The body of a standard-size RC servo sits between cover and base. Motor and potentiometer hang under its deck; gears run above. Datum: middle of the servo's underside, z up, output toward +y; mm.
- Seams z 2.8 and 21; outline within 40.5 x 20.2. Base lip 17.8 x 38.3. Cover inside 18 x 38.3, with 4 mm corner bosses.
- Four 2 mm screws on 15.3 x 35.8.
- Motor 17 x 16: y -9.8, front z 20.5, pilot 5 x 1.2, M1.6 screws at x ±5.5, pinion 3.54 across up to z 24.7.
- Potentiometer: y 10, top z 20.5, 11 square, 6 high, neck 5 x 1.2, shaft 3.
- Pins 1.5: y -1.4 from z 21.3, gear from z 23, 14.46 across, dropped in from above; y -10.4 from z 26.5, gear hub from z 28.7, hollow 7.45 across below.
- Output gear: y 10, bore 5.5 x 3.2 from z 26.5, 50 N sideways.
- Grommet neck 6.4 x 3, z 2.7, +y end.
- 100,000 a year.

Gear centres must hold, so one ABS moulding carries every lower bearing; ABS shrinks little and hardly swells. Walls are 1 mm with 0.6 degrees of draft, and the deck is 1.3 mm thick. Its rim enters the cover with 0.03 mm a side.

The end pin stands 0.6 mm from the motor's axis, so a bridge with its underside at z 25 spans the pinion. A flat on the bridge's boss lets the first gear drop past. Both pins press into 1.48 mm seats.

The output runs on a hollow post, 5.42 mm across, which gives 0.08 mm of play. At its foot, 50 N on a 5 mm lever is 250 N mm; a 6.7 mm tube with a 3.5 mm bore then sees 9 MPa. Two gussets tie it to the rim.

Two hooks with 0.4 mm barbs hold the potentiometer, and crush ribs stop it turning. Windows in the deck let the mould's steel form the barbs without slides.

CAD program (build123d, mm):

```python
"""Middle case."""

from math import copysign, radians, tan
from build123d import *

CASE_W, CASE_L, CASE_R = 20.2, 40.5, 1.5
MIDDLE_W = 20.0
DRAFT = 0.6
EASE = 0.1  # draft on the diameter of a short boss or bore
WALL = 1.0
SEAM_LOW, SEAM_HIGH = 2.8, 21.0
RIM_PLAY = 0.03  # a side, where the deck's rim locates the top case
PLAY = 0.03  # on the diameter, in the pilots of motor and potentiometer; their core pins and inserts are ground to suit the first shots
POST_PLAY = 0.08
CRUSH = 0.08  # across a pair of the crush ribs that grip the potentiometer's body
CRUSH_RIB_D = 0.4
LEAD_IN = 0.3
STAGE_1 = (0.3, 9, 47, 0.4, -0.4, 0.05)
STAGE_2 = (0.3, 10, 50, 0.4, -0.4, 0.03)
STAGE_4 = (0.5, 12, 33, 0.3, 0, 0.01)
CENTRES_1, CENTRES_2, CENTRES_4 = [module * ((small + large) / 2 + sum(shifts)) for module, small, large, *shifts, _ in (STAGE_1, STAGE_2, STAGE_4)]
OUTPUT_Y = 10.0
MIDDLE_Y = OUTPUT_Y - CENTRES_4
END_Y = MIDDLE_Y - CENTRES_2
MOTOR_Y = MIDDLE_Y - CENTRES_1  # nearer than the end pin, so that gear 1 drops past the bridge onto its pin
END_PLAY = 0.1  # at each thrust face of the case
FACE_GAP = 0.5  # between wheels that pass over each other; end play takes up half of it at most
PIN_D = 1.5
MIDDLE_PIN_Z, END_PIN_Z = 21.3, 26.5
PIN_SEAT = PIN_D - 0.02  # a light press all round, in the deck and in the top case
PIN_BOSS_D = 3.6
GEAR1_Z = 23.0
GEAR1_FACE = 1.0
GEAR2_FACE = 1.5
GEAR2_Z = GEAR1_Z + GEAR1_FACE + FACE_GAP
GEAR3_Z = OUTPUT_Z = GEAR2_Z + GEAR2_FACE + FACE_GAP
HAT_HUB_Z = 4.2
OUTPUT_BORE, OUTPUT_BORE_L = 5.5, 3.2
DECK_UNDER, DECK_Z, RIM_Z, RIM_T, DECK_COVE = 20.5, 21.8, 22.4, 0.9, 0.6
GEARBOX_W = 18.0
GEARBOX_L = 38.3
BRIDGE_D, BRIDGE_UNDER, BRIDGE_ROOF, BRIDGE_WINDOW = 7.0, 25.0, 1.0, 0.8  # over the motor pinion
BRIDGE_BOSS_D, BRIDGE_BOSS_FLAT = 4.4, 1.6  # gear 1 passes the flat on its way down
POST_FOOT_D, POST_FOOT_Z, POST_D, POST_BORE = 7.6, 22.9, 6.6, 3.3  # under the output gear
POST_JOURNAL_D = OUTPUT_BORE - POST_PLAY
POST_TOP = OUTPUT_Z + OUTPUT_BORE_L - 3 * END_PLAY
GUSSET_H, PARTITION_H, INNER_RIB = 3.0, 5.0, 0.9
POCKET_H, POCKET_L, POCKET_GAP, POCKET_RIB_PITCH = 3.0, 9.4, 0.12, 7.6  # two cheeks, whose crush ribs keep the potentiometer from turning
HOOK_W, HOOK_ROOT, HOOK_TIP, HOOK_BARB, HOOK_NOSE = 5.0, 1.05, 0.85, 0.4, 1.4  # two snap hooks hold it under the deck
HOOK_PLAY = 0.2  # past each barb, so that the tallest body snaps in
HOOK_WINDOW, SHUT_OFF = 1.0, 3  # in the deck over each barb, and the draft of the steel that forms it
SCREW_X, SCREW_Y = 15.3, 35.8
SCREW_HOLE = 2.2
COLUMN_D = 4.4
TOP_BOSS_D = 4.0
MOTOR_D = 17.0
MOTOR_BOSS_D = 5.0
MOTOR_PILOT = MOTOR_BOSS_D + PLAY
MOTOR_SCREW_X = 11.0
MOTOR_SCREW_HOLE = 1.8
POT_W = 11.0
POT_H = 6.0
POT_BUSH_D = 5.0
CATCH_Z = DECK_UNDER - POT_H - HOOK_PLAY
LEAD_Z = 2.7  # astride the base's seam: so low, the servo tilts into its cut-out, lead first, in a tray up to 3 thick
NOTCH_W, NOTCH_H = 6.0, 2.6
SLOPE = tan(radians(DRAFT))
FROM_FLOOR = (Align.CENTER, Align.CENTER, Align.MIN)
CORNERS = [(sx * SCREW_X / 2, sy * SCREW_Y / 2) for sx in (-1, 1) for sy in (-1, 1)]


def level(z):
    return Plane.XY.offset(z)


def turned(*points, y=0):
    """A solid about the upright axis at y, through (diameter, z) points from the bottom up."""
    with BuildPart() as solid:
        with BuildSketch(Plane.XZ.offset(-y)):
            Polygon((0, points[0][1]), *[(d / 2, z) for d, z in points], (0, points[-1][1]), align=None)
        revolve(axis=Axis((0, y, 0), (0, 0, 1)))
    return solid.part


def seat(d, mouth, floor, y):
    """A round blind hole that grips a pin, with a lead-in at its mouth."""
    way = copysign(1, floor - mouth)
    return turned(*[(d + 2 * LEAD_IN, mouth), (d, mouth + way * LEAD_IN), (d, floor)][::int(way)], y=y)


def crush_rib(start, end):
    """An upright round rib, tapered at its lower end."""
    return turned((CRUSH_RIB_D / 5, start), (CRUSH_RIB_D, start + 2 * LEAD_IN), (CRUSH_RIB_D, end))


def motor_room():
    """The hollow of the middle case, less its columns, partition and potentiometer pocket."""
    tall = DECK_UNDER - SEAM_LOW
    with BuildPart() as room:
        with BuildSketch(level(SEAM_LOW)):
            RectangleRounded(MIDDLE_W - 2 * WALL, CASE_L - 2 * WALL, CASE_R - WALL / 2)
        extrude(amount=tall, taper=DRAFT)
        chamfer(room.edges().group_by(Axis.Z)[-1], DECK_COVE)
        with Locations(*[(x, y, SEAM_LOW) for x, y in CORNERS]):
            Cone(COLUMN_D / 2 - tall * SLOPE, COLUMN_D / 2, tall, align=FROM_FLOOR, mode=Mode.SUBTRACT)
        with BuildSketch(level(DECK_UNDER - PARTITION_H)):
            with Locations((0, MOTOR_Y + MOTOR_D / 2 + 2 * EASE)):
                Rectangle(CASE_W, INNER_RIB, align=(Align.CENTER, Align.MIN))
        extrude(amount=PARTITION_H, taper=-DRAFT, mode=Mode.SUBTRACT)
        with BuildSketch(level(DECK_UNDER - POCKET_H)):
            with Locations((0, OUTPUT_Y)):
                with PolarLocations(POT_W / 2 + POCKET_GAP + INNER_RIB / 2, 2):
                    Rectangle(INNER_RIB, POCKET_L)
        extrude(amount=POCKET_H, taper=-DRAFT, mode=Mode.SUBTRACT)
        with Locations((0, OUTPUT_Y)):
            with GridLocations(POT_W - CRUSH + CRUSH_RIB_D, POCKET_RIB_PITCH, 2, 2):
                add(crush_rib(DECK_UNDER - POCKET_H, DECK_UNDER), mode=Mode.SUBTRACT)
            with PolarLocations(0, 2):
                add(pot_hook(), mode=Mode.SUBTRACT)
    return room.part


def pot_hook():
    """Hangs from the deck on the +y side of a potentiometer whose axis is z; its square barb lies under the body."""
    face, catch = POT_W / 2, CATCH_Z
    tip = catch - HOOK_NOSE
    with BuildPart() as hook:
        with BuildSketch(Plane.YZ):
            Polygon((face, DECK_UNDER), (face, catch), (face - HOOK_BARB, catch), (face - HOOK_BARB, catch - LEAD_IN), (face + LEAD_IN, tip),
                    (face + HOOK_TIP, tip), (face + HOOK_ROOT, DECK_UNDER), align=None)
        extrude(amount=HOOK_W, both=True)
        with BuildSketch(level(tip)):
            Rectangle(HOOK_W, 2 * POT_W)
        extrude(amount=DECK_UNDER - tip, taper=-DRAFT, mode=Mode.INTERSECT)
    return hook.part


def hook_windows():
    """The way from the top of the deck down to each barb."""
    with BuildPart() as window:
        for z in (CATCH_Z, DECK_Z):
            spread, lean = (z - CATCH_Z) * tan(radians(SHUT_OFF)), (z - CATCH_Z) * SLOPE
            with BuildSketch(level(z)):
                with Locations((0, POT_W / 2 + lean)):
                    Rectangle(HOOK_W + 2 * (EASE + spread), HOOK_WINDOW + lean + spread, align=(Align.CENTER, Align.MAX))
        loft()
    return [Location((0, OUTPUT_Y), turn) * window.part for turn in (0, 180)]


def deck_outline(inset):
    gap = RIM_PLAY + inset
    with BuildSketch() as outline:
        Rectangle(GEARBOX_W - 2 * gap, GEARBOX_L - 2 * gap)
        for x, y in CORNERS:
            with Locations((x + copysign(TOP_BOSS_D / 2, x), y + copysign(TOP_BOSS_D / 2, y))):
                RectangleRounded(2 * (TOP_BOSS_D + gap), 2 * (TOP_BOSS_D + gap), TOP_BOSS_D / 2 + gap, mode=Mode.SUBTRACT)
    return outline.sketch


def pinion_room():
    """The motor's pilot bore, which runs on under the bridge, where its core shuts on the cavity in the window."""
    top_d = MOTOR_PILOT - 2 * (BRIDGE_UNDER - DECK_Z) * tan(radians(SHUT_OFF))
    return turned((MOTOR_PILOT + LEAD_IN, DECK_UNDER), (MOTOR_PILOT, DECK_UNDER + LEAD_IN), (MOTOR_PILOT, DECK_Z), (top_d, BRIDGE_UNDER), y=MOTOR_Y)


def grommet_notch(way, out_to):
    """Through the end wall at the output end: the half above the seam (way 1) or below it (-1)."""
    inside, end = CASE_L / 2 - 2 * WALL, LEAD_Z + way * NOTCH_H / 2
    with BuildPart() as notch:
        with BuildSketch(Plane.XZ.offset(-inside)):
            Polygon(*[(-(NOTCH_W + EASE) / 2, SEAM_LOW), ((NOTCH_W + EASE) / 2, SEAM_LOW), (NOTCH_W / 2, end), (-NOTCH_W / 2, end)][::way], align=None)
        extrude(amount=inside - out_to)
    return notch.part


with BuildPart() as case:
    with BuildSketch(level(SEAM_LOW)):
        RectangleRounded(MIDDLE_W, CASE_L, CASE_R)
    extrude(amount=SEAM_HIGH - SEAM_LOW, taper=DRAFT)

    with BuildPart(mode=Mode.ADD) as deck:  # locating rim, which passes inside the top case's bosses
        with BuildSketch(level(SEAM_HIGH)):
            add(deck_outline(0))
        extrude(amount=RIM_Z - SEAM_HIGH)
        chamfer(deck.edges().group_by(Axis.Z)[-1], LEAD_IN)
        with BuildSketch(level(DECK_Z)):
            add(deck_outline(RIM_T))
        extrude(amount=RIM_Z - DECK_Z, mode=Mode.SUBTRACT)

    thrust = OUTPUT_Z - END_PLAY
    add(turned((POST_FOOT_D, DECK_Z), (POST_FOOT_D - EASE, POST_FOOT_Z), (POST_D + EASE, POST_FOOT_Z), (POST_D, thrust), (POST_JOURNAL_D, thrust),
               (POST_JOURNAL_D, POST_TOP - LEAD_IN), (POST_JOURNAL_D - LEAD_IN, POST_TOP), y=OUTPUT_Y))
    rim = GEARBOX_W / 2 - RIM_PLAY - RIM_T
    with BuildSketch(Plane.XZ.offset(-OUTPUT_Y)):  # gussets from the post to the rim
        Polygon((0, DECK_Z), (rim, DECK_Z), (rim, RIM_Z), (POST_D / 2, DECK_Z + GUSSET_H), (0, DECK_Z + GUSSET_H), align=None)
        mirror(about=Plane.YZ)
    extrude(amount=INNER_RIB / 2, both=True)
    add(turned((PIN_BOSS_D + 4 * EASE, DECK_Z), (PIN_BOSS_D, GEAR1_Z - END_PLAY), y=MIDDLE_Y))
    bridge_top = GEAR2_Z + HAT_HUB_Z - END_PLAY
    with BuildPart(mode=Mode.ADD):  # the bridge is open toward gear 1
        add(turned((BRIDGE_D, DECK_Z), (BRIDGE_D - EASE, BRIDGE_UNDER + BRIDGE_ROOF), y=END_Y))
        split(bisect_by=Plane((0, MOTOR_Y + BRIDGE_WINDOW, DECK_Z), z_dir=(0, 1, tan(radians(SHUT_OFF)))), keep=Keep.BOTTOM)
        add(turned((BRIDGE_BOSS_D, BRIDGE_UNDER), (BRIDGE_BOSS_D - EASE, bridge_top), y=END_Y))
        split(bisect_by=Plane((0, END_Y + BRIDGE_BOSS_FLAT, BRIDGE_UNDER), z_dir=(0, 1, SLOPE)), keep=Keep.BOTTOM)

    add(motor_room(), mode=Mode.SUBTRACT)
    add(pinion_room(), mode=Mode.SUBTRACT)
    add(hook_windows(), mode=Mode.SUBTRACT)
    pilot = POT_BUSH_D + PLAY
    add(turned((pilot + LEAD_IN, DECK_UNDER), (pilot, DECK_UNDER + LEAD_IN), (pilot, DECK_Z), (POST_BORE + 2 * EASE, DECK_Z), (POST_BORE, POST_TOP), y=OUTPUT_Y), mode=Mode.SUBTRACT)
    add(seat(PIN_SEAT, GEAR1_Z - END_PLAY, MIDDLE_PIN_Z, MIDDLE_Y), mode=Mode.SUBTRACT)
    add(seat(PIN_SEAT, bridge_top, END_PIN_Z, END_Y), mode=Mode.SUBTRACT)
    with Locations((0, MOTOR_Y, DECK_UNDER)):
        with GridLocations(MOTOR_SCREW_X, 0, 2, 1):
            Cylinder(MOTOR_SCREW_HOLE / 2, DECK_Z - DECK_UNDER, align=FROM_FLOOR, mode=Mode.SUBTRACT)
    with Locations(*CORNERS):
        add(turned((SCREW_HOLE, SEAM_LOW), (SCREW_HOLE + 2 * (SEAM_HIGH - SEAM_LOW) * SLOPE, SEAM_HIGH)), mode=Mode.SUBTRACT)
    add(grommet_notch(1, CASE_L / 2 + WALL), mode=Mode.SUBTRACT)

result = case.part
```
